This shaft joins a gearhead to the belt pulley that lifts a carriage. Positions are from the shaft's middle, along its axis.

- Pulley: bore 35 mm, from -22 to +22, with a keyway for a 10 x 8 x 32 key that stands 3 mm out of the shaft.
- Two ball bearings, 30 x 42 x 7 mm: their inner faces lie at -22.5 and +22.5. The inner rings turn with the shaft and are pressed on; their rims measure 34.2 mm.
- Gearhead shaft: 20 mm diameter, entering from the right as far as +7.5. Its 6 mm wide key runs from +9.5 outward and reaches 12.5 mm from the axis.
- The gearhead's face lies at +47.5.

Torque is 49 N m rated and 89 N m at peak, in both directions, at up to 26 rpm. Twelve a year.

The gearhead's shaft has to enter the pulley shaft, so this is a sleeve: 61 mm long with a 20 mm bore right through. It is turned and bored from C45 in one chucking, which keeps the journals and bore concentric.

The middle is 35 mm in diameter and 45 mm long. Its ends are the bearings' shoulders, and their 0.5 mm chamfers leave a 34 mm face, just inside the 34.2 mm rims. The journals are 30.012 mm for a light press fit.

The broached keyway reaches 12.8 mm from the axis. The pulley's keyseat has its floor at 12.5 mm, so on the same side the two would break into each other. I put them opposite; 2.5 mm of wall remains under the keyseat.

The gearhead's key bears over 21 mm: at peak, 89 / 0.010 = 8.9 kN on 21 x 2.5 mm is 170 MPa, which C45 carries.

The model, in build123d:

```python
"""Drive shaft. Hollow, for the gearhead's keyed shaft"""

from build123d import *

X = Vector(1, 0, 0)
Z = Vector(0, 0, 1)
CUT = Mode.SUBTRACT
STANDING = (Align.CENTER, Align.CENTER, Align.MIN)
LEAD_IN = 0.5
P = 45
BEARING_D = 30
JOURNAL_D, SEAT_D, SEAT_L, SHAFT_L = BEARING_D + 0.012, 35, P, 61  # the journals are m5
PULLEY_KEY, PULLEY_KEY_DEEP = (10, 8, 32), 5  # DIN 6885 A
GEAR_SHAFT_D = 20
GEAR_KEY = 6
GEAR_KEYWAY = 12.8


def facing(at, z=Z, x=None):
    return Plane(origin=at, x_dir=x, z_dir=z).location


def block(x, y, z, mode=Mode.ADD):
    """A box; each size is a span, or a length about the origin."""
    spans = [sorted(s) if isinstance(s, tuple) else (-s / 2, s / 2) for s in (x, y, z)]
    with Locations(tuple((a + b) / 2 for a, b in spans)):
        Box(*(b - a for a, b in spans), mode=mode)


def rods(d, points, way, length, mode=Mode.ADD):
    with Locations(*[facing(at, way) for at in points]):
        Cylinder(d / 2, length, align=STANDING, mode=mode)


def disc(d, z0, z1, mode=Mode.ADD):
    rods(d, [(0, 0, z0)], Z, z1 - z0, mode)


def turned(outline, mode=Mode.ADD):
    """A body of revolution about z, from (diameter, z) corners."""
    revolve(Face(Wire.make_polygon([(d / 2, 0, z) for d, z in outline])), Axis.Z, mode=mode)


def lead_in(d, at, way, size=LEAD_IN):
    with Locations(facing(at, way)):
        Cone(d / 2 + size, d / 2, size, align=STANDING, mode=CUT)


def stepped(steps):
    """The outline of a shaft from (diameter, from, to) steps, with a lead-in on every outer corner."""
    outline = []
    for k, (d, z0, z1) in enumerate(steps):
        before, after = (steps[k - 1][0] if k else 0), (steps[k + 1][0] if k + 1 < len(steps) else 0)
        outline += [(d - 2 * LEAD_IN, z0), (d, z0 + LEAD_IN)] if d > before else [(d, z0)]
        outline += [(d, z1 - LEAD_IN), (d - 2 * LEAD_IN, z1)] if d > after else [(d, z1)]
    return outline


SHAFT_STEPS = [(JOURNAL_D, -SHAFT_L / 2, -SEAT_L / 2), (SEAT_D, -SEAT_L / 2, SEAT_L / 2), (JOURNAL_D, SEAT_L / 2, SHAFT_L / 2)]
PULLEY_KEYSEAT = (PULLEY_KEY, SEAT_D / 2 - PULLEY_KEY_DEEP, 0)


def key_outline(key):
    with BuildSketch() as outline:
        SlotOverall(key[2], key[0])
    return outline.sketch


def keyseat_face(key, floor, z):
    return Plane(origin=(-floor, 0, z), x_dir=Z, z_dir=-X) * key_outline(key)


end = SHAFT_L / 2
with BuildPart() as shaft:
    turned([(0, -end), *stepped(SHAFT_STEPS), (0, end)])
    disc(GEAR_SHAFT_D, -end, end, CUT)
    lead_in(GEAR_SHAFT_D, Z * end, -Z)
    block((0, GEAR_KEYWAY), GEAR_KEY, SHAFT_L, CUT)
    extrude(keyseat_face(*PULLEY_KEYSEAT), SEAT_D, dir=-X, mode=CUT)

result = shaft.part
```
